A drone's tail has two sloping panels, each closed by two skins. This is the one that faces inward and down; both panels use the same piece. Datum in mm: x along the panel from its middle, y aft from its leading edge.
- The panel is 582 long between end pieces, with a symmetrical section, chord 250, 10% thick.
- It meets the outer skin at the leading edge, and lies on ribs at x ±95, ±190 and ±290 and on an upright web at y 153.
- A control surface with a nose radius of 9 turns ±25° about an axis at y 165, along the whole panel.
- A servo housing, 61 × 60 with 4 mm corners, comes through and stands 0.5 to 1.6 mm proud to take its cover, centred at x −21.5, y 109.
- Air load on the panel: about 70 N.
- Mass counts double here, far behind the balance point.
- Sun and rain; 120 a year.

So far aft, every gram has to be balanced in the nose, so the skin is as thin as its job allows. It is vacuum formed from ASA with a wall of 0.7 mm. The web and the ribs hold its shape under the 70 N. The ribs stand about 100 mm apart, except in the middle, where the servo housing sits in a gap of 190 mm.

The section is constant, so the mould is a plain straight form. Two like panels with the same housing position let one trimmed piece serve both sides.

The skin stops 5.5 mm ahead of the hinge axis. There it laps the control surface's 9 mm nose by 3.5 mm and keeps the gap small, without touching as the surface swings. The web at y 153 supports it just before that free edge.

The servo's opening is routed 0.4 mm larger all round than the housing. Both ends and the leading edge are trimmed back 0.075 mm, half of a bond line.

The part in build123d (millimetres):

```python
"""Tail skin inner."""

import math
from build123d import *

GLUE = 0.15  # bond line
SEAM = GLUE / 2  # what each formed shell is trimmed back for it
WING_THICKNESS, WING_CAMBER = 0.12, 0.04  # NACA 4412
TAIL_SKIN = 0.7
TRAILING_EDGE = 2  # its thickness
TAIL_CHORD, TAIL_THICKNESS = 250, 0.10
PANEL_LENGTH = 582
RUDDER_CHORD = 85
SHROUD = 5.5
SERVO_REACH = 48
BAY_X = (-52, 9)
BAY_Y = (-38, 22)
X = Vector(1, 0, 0)
ADD = Mode.ADD
CUT = Mode.SUBTRACT


def sin(degrees):
    return math.sin(math.radians(degrees))


def cos(degrees):
    return math.cos(math.radians(degrees))


def block(xs, ys, zs, mode=ADD, r=0, along=Axis.Z):
    """A box between these limits, with its edges along one axis rounded to r."""
    (x0, x1), (y0, y1), (z0, z1) = sorted(xs), sorted(ys), sorted(zs)
    box = Solid.make_box(x1 - x0, y1 - y0, z1 - z0, Plane((x0, y0, z0)))
    add(box.fillet(r, box.edges().filter_by(along)) if r else box, mode=mode)


def foil_height(u, chord, side, thickness, camber):
    """The upper (side 1) or lower (-1) surface of a four-digit NACA section, u behind its leading edge."""
    t = min(max(u / chord, 0), 1)
    half = 5 * thickness * (0.2969 * t ** 0.5 - 0.126 * t - 0.3516 * t ** 2 + 0.2843 * t ** 3 - 0.1036 * t ** 4)
    middle = camber * ((0.8 * t - t * t) / 0.16 if t < 0.4 else (0.2 + 0.8 * t - t * t) / 0.36)
    return chord * (middle + side * half) + side * t * TRAILING_EDGE / 2


def foil_points(chord, side, inset=0, end=None, thickness=WING_THICKNESS, camber=WING_CAMBER, count=18):
    """One surface from the leading edge to end, or so far inside it."""
    end, points = end or chord, [(inset, 0)]
    for k in range(1, count + 1):
        u = inset + (end - inset) * (0.75 * (k / count) ** 2 + 0.25 * (k / count) ** 3)
        near = [side * foil_height(u + inset * sin(a), chord, side, thickness, camber) - inset * cos(a) for a in (range(-90, 91, 5) if inset else [0])]
        points.append((u, side * min(near)))
    return points


def foil_edge(x, lead, points, side):
    way = Vector(0, *points[-1]) - Vector(0, *points[-2])
    return Edge.make_spline([Vector(x, lead + u, v) for u, v in points], [Vector(0, 0, side * abs(points[1][1])), way * 1.06], parameters=list(range(len(points))), scale=False)


RUDDER_HINGE = Pos(0, TAIL_CHORD - RUDDER_CHORD, 0)  # in a tail panel
RUDDER_SERVO = RUDDER_HINGE * Pos(0, -SERVO_REACH, -2.2) * Rot(3, 0, 0)


def skin_section(x, lead, chord, side, skin, end=None, **foil):
    outer, inner = (foil_edge(x, lead, foil_points(chord, side, inset, end, **foil), side) for inset in (0, skin))
    return Wire([outer, Edge.make_line(outer @ 1, inner @ 1), inner, Edge.make_line(inner @ 0, outer @ 0)])


def bay_opening(at, play, zs):
    with BuildPart() as prism:
        block((BAY_X[0] - play, BAY_X[1] + play), (BAY_Y[0] - play, BAY_Y[1] + play), zs, r=4 + play)
    return at * prism.part


TAIL_HINGE_Y = TAIL_CHORD - RUDDER_CHORD
side = -1

with BuildPart() as skin:
    extrude(Face(skin_section(SEAM - PANEL_LENGTH / 2, 0, TAIL_CHORD, side, TAIL_SKIN, TAIL_HINGE_Y - SHROUD, thickness=TAIL_THICKNESS, camber=0)), PANEL_LENGTH - 2 * SEAM, dir=X)
    block((-PANEL_LENGTH, PANEL_LENGTH), (-5, 50), (-SEAM, SEAM), CUT)
    if side < 0:
        add(bay_opening(RUDDER_SERVO, 0.4, (-15, -5)), mode=CUT)

result = skin.part
```
